Inside a tilting shoe rack, one board keeps the front row of shoes apart from the rear row. We need 60,000 a year.

It spans two plastic brackets whose inner faces are 442 mm apart. Each has a channel 12.6 mm wide, closed at its lower end and open at the top, so the board slides in from above. Measured up from the closed end, each bracket has a hole for a 3.5 × 20 countersunk screw at 111 mm, through a 3 mm wall. The board must stay below 170 mm, where fixed pegs sweep past.

When the rack is tipped open, the rear row, up to 2 kg, lies on this board. Shoes are 250 to 300 mm long and often damp. Their toes rest about 70 mm below the channels' closed ends, and the user takes them out by the heel. The board also helps to hold the brackets parallel.

A strip of 12 mm MDF, faced with grey melamine, slides into the 12.6 mm channels with 0.6 mm to spare. It is cut 442 mm long, so its square ends seat against both brackets and keep them parallel.

Strength is no issue. With 20 N spread along it, the moment is 20 × 442/8 = 1.1 Nm, and a 140 × 12 mm section sees 0.3 MPa.

It is 140 mm high. That stays 30 mm below the limit and leaves the heels of 250 to 300 mm shoes some 40 to 90 mm above the edge, where a hand can take them.

Each end has one 2.5 mm pilot, 18 mm deep, on the middle of the thickness and 29 mm below the upper edge. The screw reaches 17 mm in, and the pilot keeps the thin board from splitting. Both long edges are sawn 1 mm under size for edge band, which keeps out the damp; the raw ends are hidden in the channels.

The model, in OpenSCAD:

```openscad
// Divider, lying flat: its finished upper edge, band included, is at y = 0, and y runs down to the channels' closed ends at y = 140.

$fn = 96;

BAND_T = 1;
HANDS = [-1, 1];  // left, right
RACK_L = 442;
RACK_T = 12;
WIDTH = 140;
SCREW = 29;  // from the free edge
PILOT = 2.5;
EDGE_PILOT_DEPTH = 18;
EPS = 0.01;

// A panel less its edge bands
module board() {
    translate([-RACK_L / 2, BAND_T, 0])
        cube([RACK_L, WIDTH - 2 * BAND_T, RACK_T]);
}

// screw pilot
module pilot(h) {
    translate([h * RACK_L / 2, SCREW, RACK_T / 2])
        rotate([0, -h * 90, 0])
            translate([0, 0, -EPS])
                cylinder(d = PILOT, h = EDGE_PILOT_DEPTH + EPS);
}

difference() {
    board();
    for (h = HANDS) pilot(h);
}
```
